A microscope's pillar needs a foot where it meets the base. The foot steadies the pillar and spreads its load over the deck.

Datum is the deck's surface on the pillar's axis. The pillar is a steel bar 18.96 mm across. From its lower end, which stands 3 mm above the deck, an M12 stud runs down through a 12.2 mm hole in the base. A nut underneath draws everything together. The deck is flat cast aluminium.

Allow 35 N for arm, head and focus block, with their common centre at most 128 mm in front of the axis. A safety collar, 33 mm across, slides on the pillar and must be able to come down to 12 mm above the deck.

The deck is wiped with water and 70% ethanol. Yearly number: 3,000.

The overhanging weight tries to tip the pillar with 35 x 128 = 4480 N·mm. On a foot 29 mm across with a 12.2 mm hole, the far edge stays down while this moment, divided by the nut's pull, is under (14.5² + 6.1²) / (4 x 14.5) = 4.27 mm, so the nut has to pull with 4480 / 4.27 = 1050 N. The pillar's bare 19 mm end would need about 1340 N and would press on a much smaller patch of the deck. On the socket's floor that end still needs its 1340 N, or it rocks within its play; an M12 nut tightened with 20 N·m pulls with about 20 / (0.2 x 0.012) = 8300 N.

The pillar stands in a 19 mm socket, 7.5 mm deep, with 0.04 mm of play, so the foot's 5 mm wall supports it from the side. The stud passes a 12.2 mm hole in the 3 mm floor, which the nut clamps between pillar and deck.

The whole foot is 10.5 mm high, so the collar can come down on its flat top within the 12 mm allowed. The upper edge has a 0.8 mm chamfer.

It is turned from aluminium 6061-T6, which stands the wiping without paint. Socket and hole are cut in one chucking, so the pillar and its stud go in without binding.

CAD program (FreeCAD, mm):

```python
"""Pillar flange."""

import FreeCAD as App
import Part
from FreeCAD import Vector

PILLAR_D = 19
FLANGE_D = 29
FLANGE_H = 10.5
FLANGE_FLOOR = 3

flange = Part.makeCylinder(FLANGE_D / 2, FLANGE_H)
top_edge = [e for e in flange.Edges if abs(e.CenterOfMass.z - FLANGE_H) < 1e-6]
flange = flange.makeChamfer(0.8, top_edge)

flange = flange.cut(Part.makeCylinder(PILLAR_D / 2, FLANGE_H, Vector(0, 0, FLANGE_FLOOR)))
flange = flange.cut(Part.makeCylinder(12.2 / 2, FLANGE_H + 2, Vector(0, 0, -1)))

result = flange
Part.show(result)
```
